Thin antenna leads at the tail of a ducted drone can be sucked into the propellers. This part holds them against a U-shaped support under the tail.

- The support measures 8.5 mm fore and aft and 11.4 mm across at its lower end. The U is open at the front and rear, with 8.8 mm between its walls.
- Higher up, each side has a groove 0.3 mm deep and 4.4 mm high, which leaves 10.9 mm between the groove floors. The support widens slightly upward: it measures 8.6 x 11.5 mm just below the grooves, and 8.7 mm fore and aft at them.
- The part goes on from below, over the closed lower end, and must stay in the grooves without tools or glue.
- Leads about 1.1 mm thick are tucked behind it by hand, and come out again for repairs.
- The duct bores begin 7.7 mm from the centreline on each side; keep out of the air above them.
- The leads pull with about 0.1 N. Outdoor use.
- 20,000 a year.

It has to stretch over the support and then stay put, which suits an elastic loop moulded in TPU.

The inside measures 8.1 x 10.5 mm, a perimeter of 37.2 mm. Seated in the grooves it is stretched to 39.2 mm, or 5%, which holds it against the light pull of the leads. Passing the support just below them takes about 8%, easy by hand.

The band is 4.2 mm high, so it drops into the 4.4 mm grooves and cannot creep up or down. Its wall is 1.2 mm, thin enough to pull aside for a lead. Each side carries small vertical ribs and a grooved lug at the front corner. The lugs are the widest point. With the band stretched into the grooves, and no lead behind its sides, they reach 5.45 + 1.2 + 0.9 = 7.55 mm from the centreline, just short of the duct bores. A 1.1 mm lead behind a side could push its lug out to 8.65 mm, almost 1 mm into the air above a bore, so tuck the leads only behind the front or rear of the band, where the U is open. The walls run straight up, except for 0.15 mm deep grooves in the lugs, which soft TPU can spring out of, so a plain two-part mould forms it without slides.

CAD program (CadQuery, mm):

```python
"""Tail band. Stretched round the hanger, the U-shaped support under the tail; the antenna leads are tucked in behind its front or rear, clear of the ducts.

Drawn unstretched: x runs aft from the drone's middle, y = 0 is the centreline, and z runs up from the band's lower edge.
"""

from math import radians, tan
import cadquery as cq

DRAFT = 0.7
SLOPE = tan(radians(DRAFT))
DECK_Z = 15.5
BALL_H = 4.8
EYE_Z = DECK_Z + BALL_H
HANGER_Y = 5.7
HANGER = [(29.1, EYE_Z), (37.6, EYE_Z), (37.8, 32), (25, 37), (23, 37), (28.9, 33.6, 4)]
BAND_Z, BAND_H, BAND_T = 24.4, 4.2, 1.2
BAND_GROOVE = 0.3
BAND_GRIP = 0.2
BAND_SEAT_Y = HANGER_Y + (BAND_Z - EYE_Z) * SLOPE - BAND_GROOVE
BAND_RIBS, BAND_RIB_PITCH, BAND_RIB_D = 9, 0.9, 0.6
BAND_LUG, BAND_LUG_RIBS = (2.3, 0.9), 3

front, rear, half = HANGER[0][0] + BAND_GRIP, HANGER[1][0] - BAND_GRIP, BAND_SEAT_Y - BAND_GRIP
middle = (front + rear) / 2

band = (
    cq.Workplane("XY", origin=(middle, 0, 0))
    .rect(rear - front + 2 * BAND_T, 2 * (half + BAND_T))
    .extrude(BAND_H)
    .edges("|Z")
    .fillet(0.5)
)
ribs = (
    cq.Workplane("XY", origin=(middle + (BAND_LUG[0] - BAND_T) / 2 + 0.3, 0, 0))
    .rarray(BAND_RIB_PITCH, 2 * (half + BAND_T - BAND_RIB_D / 4), BAND_RIBS, 2)
    .circle(BAND_RIB_D / 2)
    .extrude(BAND_H)
)
lugs = (
    cq.Workplane("XY", origin=(front - BAND_T + BAND_LUG[0] / 2, 0, 0))
    .rect(BAND_LUG[0], 2 * (half + BAND_T + BAND_LUG[1]))
    .extrude(BAND_H)
    .edges("|Z")
    .fillet(0.4)
)
opening = (
    cq.Workplane("XY", origin=(middle, 0, 0))
    .rect(rear - front, 2 * half)
    .extrude(BAND_H)
)
lug_grooves = (
    cq.Workplane("YZ", origin=(front - BAND_T, 0, BAND_H / 2))
    .rarray(2 * (half + BAND_T + BAND_LUG[1] + BAND_RIB_D / 4), BAND_RIB_PITCH, 2, BAND_LUG_RIBS + 1)
    .circle(BAND_RIB_D / 2)
    .extrude(BAND_LUG[0])
)

result = band.union(ribs).union(lugs).cut(opening).cut(lug_grooves)
```
